Twelve cables rise through the middle of a robot's base joint, past a greased reducer. This part keeps grease and cables apart. It is fixed to the turret and turns with it, ±170° at 200°/s.

Heights are from the turret's top seat, in mm, down being negative.

- Turret bore: 50.12 across, from 0 to −26. Grease must not climb through it.
- Reducer: the bore round the part is 52 at its narrowest. A fixed lip seal for a 50 mm shaft lies from −173 to −180. The part enters it from above, blind.
- Below the seal there is an open hole, 68 across.
- Inside hangs a plastic liner, 43.8 across, with a lip 49.7 across and 2.5 thick.
- On top stands a sleeve with a 49.8 spigot, 4.3 long, and a 76 flange, 6 thick, with four M4 × 12 screws on a 64 circle. Between these, four 9 mm holes through the flange clear the heads of the turret's M5 screws.
- The turret has four M5 threads on the same circle, 45° away.
- 400 a year.

A lip seal needs a round, smooth running surface, so this is turned from C45 steel and blackened. Turning leaves a fine spiral, which can carry grease past the lip, so the lip's track, from −172 to −181, is also plunge-ground to Ra 0.2–0.8 µm before blackening.

The tube is 50 mm outside and 44 mm inside, and reaches 186 mm below the seat, 6 mm past the seal. Its end is a cone from 46.4 to 50 mm over 5 mm, about 20°, which opens the lip without cutting it. The cone ends at −181, just below the seal.

An O-ring groove at −12, with a 47 mm root, seals the tube in the turret's bore. It leaves 1.5 mm of wall.

The flange is 76 mm across and 10 mm thick. A socket in its top, 50 mm across and 7 mm deep, takes the liner's 2.5 mm lip and the sleeve's 4.3 mm spigot, with 0.2 mm between them. Four 5.5 mm holes take the turret's screws. Four blind M4 threads between them hold the sleeve.

CAD program (build123d, mm):

```python
"""Cable tube."""

import math
from collections import namedtuple
from build123d import *

Round = namedtuple("Round", "u v r")  # in an outline: an arc about this centre; (u, v, r) is a corner with that radius
Cut = namedtuple("Cut", "kind way level at d depth more", defaults=(0, 0, 0))  # a machined feature, cut from the side `way`; see cutter()


def polar(r, angle, centre=(0, 0)):
    return (centre[0] + r * math.cos(math.radians(angle)), centre[1] + r * math.sin(math.radians(angle)))


def ring(count, circle, start=0, centre=(0, 0)):
    return [polar(circle / 2, start + 360 * k / count, centre) for k in range(count)]


LEAD_IN = 1
PITCH = {3: 0.5, 4: 0.7, 5: 0.8, 6: 1, 8: 1.25, 10: 1.5, 12: 1.75}  # ISO 261 coarse
TAP_DRILL = {3: 2.5, 4: 3.3, 5: 4.2, 6: 5, 8: 6.8, 10: 8.5, 12: 10.2}
CLEAR = {3: 3.4, 4: 4.5, 5: 5.5, 6: 6.6, 8: 9, 10: 11, 12: 13.5}  # ISO 273 medium
CORD, GROOVE_WIDTH = 2, 2.7  # in a groove 1.5 deep and a bore 0.12 over size, an O-ring is squeezed by 22%
TURRET_SEAT = 312
TUBE_D, TUBE_BORE, TUBE_FLANGE, TUBE_FLANGE_H, TUBE_END, TUBE_SOCKET, TUBE_SCREWS = 50, 44, 76, 10, 126, 7, ring(4, 64, 45)
SLEEVE_SCREWS = ring(4, 64)
TUBE_RING = -12
TUBE_LEAD = (46.4, 5)
Turning = namedtuple("Turning", "outside inside cuts grooves", defaults=((), (), ()))
Groove = namedtuple("Groove", "d root level width")


def shaft(*steps, lead=0.5):
    """An outside of (diameter, from, to) steps, chamfered at both ends."""
    points = [p for d, a, b in steps for p in ((d, a), (d, b))]
    (d0, z0), (d1, z1) = points[0], points[-1]
    return [(d0 - 2 * lead, z0), (d0, z0 + lead), *points[1:-1], (d1, z1 - lead), (d1 - 2 * lead, z1)]


def bored(*steps, lead=0.5):
    """An inside of (diameter, from, to) steps, chamfered at both mouths."""
    points = [p for d, a, b in steps for p in ((d, a), (d, b))]
    (d0, z0), (d1, z1) = points[0], points[-1]
    return [(d0 + 2 * lead, z0), (d0, z0 + lead), *points[1:-1], (d1, z1 - lead), (d1 + 2 * lead, z1)]


def o_ring_groove(seat, level):
    return Groove(seat, seat - 1.5 * CORD, level, GROOVE_WIDTH)


def coned(outside, tip, length):
    """An outside with a cone in place of the chamfer at its low end."""
    (_, end), (d, _), *rest = outside
    return [(tip, end), (d, end + length), *rest]


TUBE_TIP = TUBE_END - TURRET_SEAT
TUBE_FLOOR = TUBE_FLANGE_H - TUBE_SOCKET
# The lip seal's track, from -172 to -181, is plunge-ground to 50 across and Ra 0.2-0.8 µm after turning and before blackening
CABLE_TUBE = Turning(coned(shaft((TUBE_D, TUBE_TIP, 0), (TUBE_FLANGE, 0, TUBE_FLANGE_H)), *TUBE_LEAD), bored((TUBE_BORE, TUBE_TIP, TUBE_FLOOR), (TUBE_D, TUBE_FLOOR, TUBE_FLANGE_H), lead=0.3),
                     [Cut("hole", "+Z", TUBE_FLANGE_H, TUBE_SCREWS, CLEAR[5], TUBE_FLANGE_H + 0.5), Cut("tap", "+Z", TUBE_FLANGE_H, SLEEVE_SCREWS, 4, 7.2, 8.3)], [o_ring_groove(TUBE_D, TUBE_RING)])


def spot(axis, level, p=(0, 0)):
    """The point (u, v) of the plane square to an axis: u, v are y, z for X; x, z for Y; x, y for Z."""
    return Vector({"X": (level, p[0], p[1]), "Y": (p[0], level, p[1]), "Z": (p[0], p[1], level)}[axis[-1]])


def unit(way):
    return spot(way, -1 if way[0] == "-" else 1)


def corners(points, inset=0):
    """An outline as (start, middle or None, end) of each corner's arc, anticlockwise."""
    if sum(a[0] * b[1] - a[1] * b[0] for a, b in zip(points, points[1:] + points[:1])) < 0:
        points = points[::-1]
    lines = []
    for a, b in zip(points, points[1:] + points[:1]):
        ra, rb = (p.r if isinstance(p, Round) else 0 for p in (a, b))
        span = complex(b[0] - a[0], b[1] - a[1])
        lean = -math.asin((rb - ra) / abs(span))
        along = span / abs(span) * complex(math.cos(lean), math.sin(lean))
        lines.append((complex(a[0], a[1]) - 1j * along * (ra - inset), along))
    arcs = []
    for p, (p0, d0), (p1, d1) in zip(points, lines[-1:] + lines[:-1], lines):
        bend = math.atan2((d1 / d0).imag, (d1 / d0).real)
        if isinstance(p, Round):
            centre, r, bend = complex(p.u, p.v), p.r - inset, bend % math.tau
        else:
            tip = p0 + d0 * ((p1 - p0) / d1).imag / (d0 / d1).imag
            if len(p) < 3 or not p[2]:
                arcs.append((tip, None, tip))
                continue
            r = max(p[2] - inset, min(p[2], 3)) if bend > 0 else -p[2] - inset
            centre = tip - d0 * r * math.tan(bend / 2) + 1j * d0 * r
        arcs.append(tuple(centre - 1j * r * d0 * complex(math.cos(t), math.sin(t)) for t in (0, bend / 2, bend)))
    return arcs


def sketch(points, place, inset=0):
    arcs, edges = corners(points, inset), []
    at = lambda c: place((c.real, c.imag))
    for (a, middle, b), following in zip(arcs, arcs[1:] + arcs[:1]):
        if middle is not None:
            edges.append(Edge.make_three_point_arc(at(a), at(middle), at(b)))
        if abs(following[0] - b) > 1e-6:
            edges.append(Edge.make_line(at(b), at(following[0])))
    return Face(Wire(edges))


def prism(axis, points, start, end, inset=0, edge=(0, 0)):
    """An outline extruded along an axis; edge: the fillets at its start and its end."""
    face = sketch(points, lambda p: spot(axis, start, p), inset)
    solid = extrude(face, abs(end - start), spot(axis, end - start).normalized(), mode=Mode.PRIVATE).solid()
    for level, r in zip((start, end), edge):
        if r:
            solid = solid.fillet(r, [e for e in solid.edges() if all(abs((e @ t).dot(unit(axis)) - level) < 1e-4 for t in (0, 0.5, 1))])
    return solid


def turned(points, axis="Z", centre=(0, 0)):
    """A profile of (radius, level) revolved about an axis."""
    face = sketch(points, lambda p: spot(axis, p[1], polar(p[0], -90, centre)))
    return revolve(face, Axis(spot(axis, 0, centre), unit(axis)), mode=Mode.PRIVATE).solid()


def rod(d, start, end, axis="Z", centre=(0, 0), bore=0):
    return turned([(bore / 2, start), (d / 2, start), (d / 2, end), (bore / 2, end)], axis, centre)


def cutter(cut, point=20):
    """What a machined feature takes away, as a profile of (radius, height above its level).
    seat, bore, sunk: a round floor at level, cleared `depth` above it; a seat or bore has a lead-in at the height `more`.
    hole, ream, pin (reamed in a jig): from level `depth` down; tap: the same, threaded, and drilled to `more` (else 4 pitches deeper). point: the slope of the drill's point."""
    r = cut.d / 2
    if cut.kind in ("seat", "bore") and cut.more:
        return [(0, 0), (r, 0), (r, cut.more - LEAD_IN), (r + LEAD_IN, cut.more), (r + LEAD_IN, cut.more + 0.01), (0, cut.more + 0.01)]
    if cut.kind in ("seat", "bore", "sunk"):
        return [(0, 0), (r, 0), (r, cut.depth), (0, cut.depth)]
    core, deep = (TAP_DRILL[cut.d] / 2, cut.more or cut.depth + 4 * PITCH[cut.d]) if cut.kind == "tap" else (r - 0.1, cut.depth + 2) if cut.kind == "ream" else (r, cut.depth)
    steps = [(core, -cut.depth), (r, -cut.depth)] if deep > cut.depth else []
    return [(0, -deep - core * math.tan(math.radians(point))), (core if steps else r, -deep), *steps, (r, 0.01), (0, 0.01)]


def machine(cuts):
    """Takes the machined features off the part being built. face, notch: all beyond level, inside the outline `at`, which is widened by `more`."""
    for cut in cuts:
        side = -1 if cut.way[0] == "-" else 1
        if cut.kind in ("face", "notch"):
            add(prism(cut.way, cut.at, cut.level, cut.level + side * cut.depth, -cut.more), mode=Mode.SUBTRACT)
        else:
            add([turned([(r, cut.level + side * h) for r, h in cutter(cut)], cut.way[-1], p) for p in cut.at], mode=Mode.SUBTRACT)


def blank(turning):
    """A turned piece as it leaves the lathe."""
    inside = turning.inside or [(0, turning.outside[0][1]), (0, turning.outside[-1][1])]
    solid = turned([(d / 2, z) for d, z in (*turning.outside, *inside[::-1])])
    for g in turning.grooves:
        solid -= rod(g.d + 1, g.level - g.width / 2, g.level + g.width / 2, bore=g.root)
    return solid


turning = CABLE_TUBE

with BuildPart() as p:
    add(blank(turning))
    machine(turning.cuts)

result = p.part
```
